This lid closes the strain wave gear in a robot's elbow and carries the motor that drives it. Datum: outer face of the gear's fixed ring, z outward; mm.

- Fixed ring: 110 outside, teeth at 81, full of grease; twelve holes for M5 on a 100 circle, the first at 15 degrees.
- Input shaft bearing 45 × 58 × 7, from z = 1.5 to 8.5, with 410 N of thrust either way. A cap, 78 across and 3 thick, holds it from outside by four M3 on a 68 circle.
- Motor stator: 85 outside, 25 long, starting at z = 10.5, 4.5 N m. Its rotor sits on the input shaft with an air gap of 0.5.
- Three M4 posts on the 100 circle, at 60, 180 and 300 degrees, hold brake and encoder.
- Room: a bore of 110, up to z = 52.
- The motor's heat must get out.
- 100 a year.

An air gap of 0.5 mm decides the shape: bearing seat and stator bore have to share one axis. I turn both in one piece of 6061-T6, which also leads the motor's heat into the housing. A separate motor cup would add a joint and its error.

The base is a disc 109.9 mm across and 7 mm thick, so it drops into the 110 mm bore and covers the greased teeth. The bearing sits in a 58 mm press seat against a lip of 54 mm bore. It stands 1.5 mm proud, so that the cap reaches it and holds it the other way.

The cup is 90.5 mm outside, as large as the M5 heads on the 100 circle allow: they reach in to 91.5. Its bore of 85.04 mm leaves 0.04 for retaining compound round the stator. It ends at z = 30 and so grips 19.5 mm of the stator. Below it, an 80 mm recess clears the cap.

CAD program (FreeCAD, mm):

```python
"""Elbow reducer lid."""

import math
import FreeCAD as App
import Part
from FreeCAD import Vector

CUP = dict(od=110, pcd=100, m=5, teeth_d=81.3, rim=7, post_pcd=100)  # elbow
CUP_LID_T = 7
CUP_BEARING_Z = (1.5, 8.5)
INPUT_CAP_D = 78
INPUT_CAP_PCD = 68
INPUT_LIP_D = 54
ELBOW_MOTOR = (85, 58, 25)
ELBOW_STATOR_Z = 10.5
ELBOW_CUP = (90.5, 30)
TIGHT, BONDED = 0.02, 0.04  # interference of a pressed part; play of one that is held by retaining compound
CLEAR = {2.5: 2.9, 3: 3.4, 4: 4.5, 5: 5.5, 6: 6.6}


def polar(radius, angle):
    return radius * math.cos(math.radians(angle)), radius * math.sin(math.radians(angle))


def ring(pcd, count, start=0):
    """The places on a bolt circle."""
    return [polar(pcd / 2, start + 360 * k / count) for k in range(count)]


def half_section(profile):
    """The face of a profile of (diameter, z) or (diameter, z, chamfer)."""
    points = [Vector(p[0] / 2, 0, p[1]) for p in profile]
    corners = []
    for k, p in enumerate(points):
        size = profile[k][2] if len(profile[k]) > 2 else 0
        corners += [p + (q - p).normalize() * size for q in (points[k - 1], points[(k + 1) % len(points)])] if size else [p]
    return Part.Face(Part.makePolygon(corners + [corners[0]]))


def turned(*profile):
    """Revolves a profile about Z."""
    return half_section(profile).revolve(Vector(0, 0, 0), Vector(0, 0, 1), 360)


def holes(spots, d, top):
    """Cutters for through holes along Z, 1 mm longer than the material at each end."""
    return [Part.makeCylinder(d / 2, top + 2, Vector(x, y, -1)) for x, y in spots]


SPLINE_RING = ring(CUP["pcd"], 12, 15)
LID_POSTS = ring(CUP["post_pcd"], 3, 60)  # where the posts stand on the reducer's lid
INPUT_CAP_SCREWS = ring(INPUT_CAP_PCD, 4, 45)


def reducer_lid(*top):
    bore, seat_z = 58 - TIGHT, CUP_BEARING_Z[0]
    # keeps the grease in, and carries the input's bearing and the posts; z from the fixed ring's outer face
    lid = turned((INPUT_LIP_D, 0.5), (CUP["teeth_d"] + 2, 0.5), (CUP["teeth_d"] + 2, 0), (CUP["od"] - 0.1, 0, 0.5), (CUP["od"] - 0.1, CUP["rim"]), *top,
                 (bore, CUP_LID_T, 0.5), (bore, seat_z), (INPUT_LIP_D, seat_z))
    cutters = holes(SPLINE_RING, CLEAR[CUP["m"]], CUP["rim"])
    cutters += holes(LID_POSTS, 4, CUP_LID_T)
    cutters += holes(INPUT_CAP_SCREWS, 3, CUP_LID_T)
    return lid.cut(cutters)


(d, high), bore = ELBOW_CUP, ELBOW_MOTOR[0] + BONDED

result = reducer_lid((d, CUP_LID_T), (d, high, 0.5), (bore, high, 0.5), (bore, ELBOW_STATOR_Z), (INPUT_CAP_D + 2, ELBOW_STATOR_Z), (INPUT_CAP_D + 2, CUP_LID_T))
Part.show(result)
```
